This is the rotating rim of a cleaning robot's drive wheel. Measured from the wheel's mid-plane, it carries a 45 mm wide tyre of 136 mm bore, centred there; a steel-backed magnet ring of 119.94 mm diameter, from 12 mm inboard to 10 mm outboard; and a 17 x 35 x 10 bearing from 10 to 20 mm outboard, with a 30 mm press-in cap beyond it. A 135 mm cover seats on it 17.5 mm inboard, with a 119.96 mm spigot 5 mm long, an O-ring that seals in the bore, and six M4 clearance holes on a 128 mm circle. The wheel takes shocks of 1 kN and 13 N m on wet, salty floors, the motor's air gap is only 0.6 mm, and 2,000 are needed a year.

The 0.6 mm air gap decides the process. Magnet bore and bearing seat must run true to each other, so both open toward the inboard side and are turned in one chucking, from a sawn slug of 6061-T6. A casting would need the same cuts and a tool besides.

The bore is 120 mm and ends at a floor 10 mm outboard, which stops the magnet ring. The bearing seat is 34.98 mm for a light press. Behind it a 2.5 mm lip with a 30 mm hole stops the bearing and holds the cap.

The outside is 136 mm, which leaves an 8 mm rim. An M4 thread in its middle has 2 mm of metal on each side; the threads are 9 mm deep. The floor is 12.5 mm thick, set by the bearing and its lip. Small chamfers lead in the cover's spigot and the bearing. Black anodising protects against salt.

The model, in CadQuery:

```python
"""Hub shell."""

import cadquery as cq

PITCH = {3: 0.5, 4: 0.7, 5: 0.8, 6: 1, 8: 1.25, 10: 1.5}
WHEEL_W = 45
HUB_D = 136
MAGNET_D = 120
BEARING_D = 35
BEARING_W = 10
SEAL_D = 30
HUB_FLOOR = 10
HUB_RIM = -17.5
BEARING_SEAT = BEARING_D - 0.02  # N7


def tapped(body, places, size, length):
    """Blind threads, with the tap drill's run-out."""
    thread = places.circle(size / 2).extrude(length)
    drill = places.circle((size - PITCH[size]) / 2).extrude(length + 3 * PITCH[size])
    return body.cut(thread).cut(drill)


HUB_BORE = [
    (MAGNET_D / 2 + 0.5, HUB_RIM),
    (MAGNET_D / 2, HUB_RIM + 0.5),
    (MAGNET_D / 2, HUB_FLOOR),
    (BEARING_D / 2 + 0.5, HUB_FLOOR),
    (BEARING_SEAT / 2, HUB_FLOOR + 0.5),
    (BEARING_SEAT / 2, HUB_FLOOR + BEARING_W),
    (SEAL_D / 2, HUB_FLOOR + BEARING_W),
    (SEAL_D / 2, WHEEL_W / 2),
]

shell = (
    cq.Workplane("XZ")
    .polyline([*HUB_BORE, (HUB_D / 2, WHEEL_W / 2), (HUB_D / 2, HUB_RIM)])
    .close()
    .revolve(360, (0, 0), (0, 1))
)
HUB_SCREWS = cq.Workplane("XY", origin=(0, 0, HUB_RIM)).polarArray(64, 0, 360, 6)
shell = tapped(shell, HUB_SCREWS, 4, 9)

result = shell
```
